Two legs on one side of a wheeled carrier, front and rear, must be held at their distance partway up.

- The legs are 40 mm wide, with centre lines 780 mm apart and inner faces in one plane.
- M8 × 16 screws with 0.8 mm washers go into nuts inside the legs. The nuts' thread begins 3.3 mm behind the face, and at least 6 mm of it must engage.
- The force along the piece is up to 380 N, pushing or pulling: the drive's whole peak thrust, should one side take it.
- Nothing may stick out past the legs' outer faces, 820 mm apart.
- It works outdoors among wet plants. Two are needed each year.

Pushing is the harder case, as a long thin bar buckles before it tears. I use flat bar in 6063-T6, 40 mm wide like the legs. At 5 mm thick and taken as hinged at its screws, it buckles at π² × 69,000 × 417 / 780² = 467 N, above the 380 N asked. At 4 mm it would give way at about 240 N.

Thicker bar runs into the screws. With 5 mm, 6.9 mm of thread engages; with 6 mm it would be 5.9, just too little. So 5 mm is the one stock thickness that meets both limits.

The bar is sawn to 820 mm, flush with the legs, and drilled 9 mm at 780 mm centres. Pulling is no concern: 380 N on the 155 mm² beside a hole is 2.5 MPa. Saw and drill are all it needs.

CAD program (FreeCAD, mm):

```python
"""Tie bar."""

import FreeCAD as App
import Part
from FreeCAD import Vector

PROFILE = 40
CLEAR = {8: 9}  # clearance holes
FRAME_L = 820
FRONT_Y, REAR_Y = PROFILE / 2, FRAME_L - PROFILE / 2
BRACE_T = 5
TIE_W = 40


def flat_bar(holes_apart, width, end):
    bar = Part.makeBox(holes_apart + 2 * end, width, BRACE_T, Vector(-end, -width / 2, 0))
    for x in (0, holes_apart):
        bar = bar.cut(Part.makeCylinder(CLEAR[8] / 2, BRACE_T + 2, Vector(x, 0, -1)))
    return bar


def make_tie_bar():
    return flat_bar(REAR_Y - FRONT_Y, TIE_W, PROFILE / 2)


result = make_tie_bar()
Part.show(result)
```
